In a robot's base joint, a bundle of fine wires and an air hose passes through a hollow gear unit. The unit's input shaft spins around the bundle at up to 3,100 rpm. A lining has to keep the two apart.

Datum: the gear unit's lower hub face, heights upward along the axis.

- Input shaft: bore 29 mm, from -14 mm up to 51 mm. A pulley with the same bore continues it down to -26 mm. The heads of the pulley's six M3 screws, on a 35.5 mm circle, stand out below it to -29 mm and spin with it.
- The unit's case, which does not spin, ends at 52 mm. It has three M3 threads on a 57 mm circle there.
- Bundle: about 12.5 mm thick. It twists by 170° each way and rubs on the lining and over both its ends.
- The lining goes in from above, before the pulley is fitted.
- The joint is greased.
- One per robot, 400 a year.

Wires that twist against this part for years need a smooth, slippery wall, and the shaft outside must never touch it. Acetal does the first without coating, and it turns cleanly to a thin wall. A mould would not pay at 400 a year.

The tube is 27 mm outside, which leaves 1 mm all round to the spinning shaft. With a 24.5 mm bore the wall is 1.25 mm, and the bundle has about twice its own width to move in.

It hangs from a 3 mm flange of 66 mm diameter on the case's end. The flange also covers the end of the input shaft, with 1 mm between them. Three M3 screws hold it.

Downward the tube reaches to -31 mm, 5 mm past the pulley and 2 mm past its screw heads, so the bundle cannot touch the pulley's rim or the heads as it bends away. Both ends are rounded, because the sharp corners of straight bevels would chafe the wires over the years. At the flange, where the wires turn off, the bore opens from 24.5 to 28.5 mm with a 2 mm radius. The lower end has a 0.6 mm radius inside and outside, which is about all that the 1.25 mm wall has room for.

CAD program (CadQuery, mm):

```python
"""J1 cable tube."""

import cadquery as cq

CLEARANCE = {3: 3.4, 4: 4.5, 5: 5.5, 6: 6.6, 8: 9, 10: 11, 12: 13.5}


class J1_UNIT:
    """Hollow strain wave unit, driven from the hub's side; the hub's face is z = 0."""
    # the base joint's gear unit
    length = 52
    bore = 29
    tube_pcd = 57


INPUT_STUB = 14
J1_PULLEY_L = 12
TUBE_FLANGE = 3
MOUTH_R, END_R = 2, 0.6  # the bundle rubs over both ends


def tube_profile(unit, beyond):
    """It lines the spinning input shaft and its pulley."""
    d, bore, top, end = unit.bore - 2, unit.bore - 4.5, unit.length + TUBE_FLANGE, -INPUT_STUB - beyond
    return [(bore, end), (d, end), (d, unit.length), (unit.tube_pcd + 9, unit.length), (unit.tube_pcd + 9, top), (bore, top)]


J1_TUBE = tube_profile(J1_UNIT, J1_PULLEY_L + 5)
unit = J1_UNIT
profile = J1_TUBE

result = (
    cq.Workplane("XZ")
    .polyline([(d / 2, at) for d, at in profile])
    .close()
    .revolve(360, (0, 0, 0), (0, 1, 0))
    .faces(">Z").edges(cq.selectors.RadiusNthSelector(0)).fillet(MOUTH_R)
    .faces("<Z").edges("%CIRCLE").fillet(END_R)  # inside and outside
    .faces(">Z").workplane(origin=(0, 0, 0))
    .polarArray(unit.tube_pcd / 2, 0, 360, 3)
    .hole(CLEARANCE[3], TUBE_FLANGE)
)
```
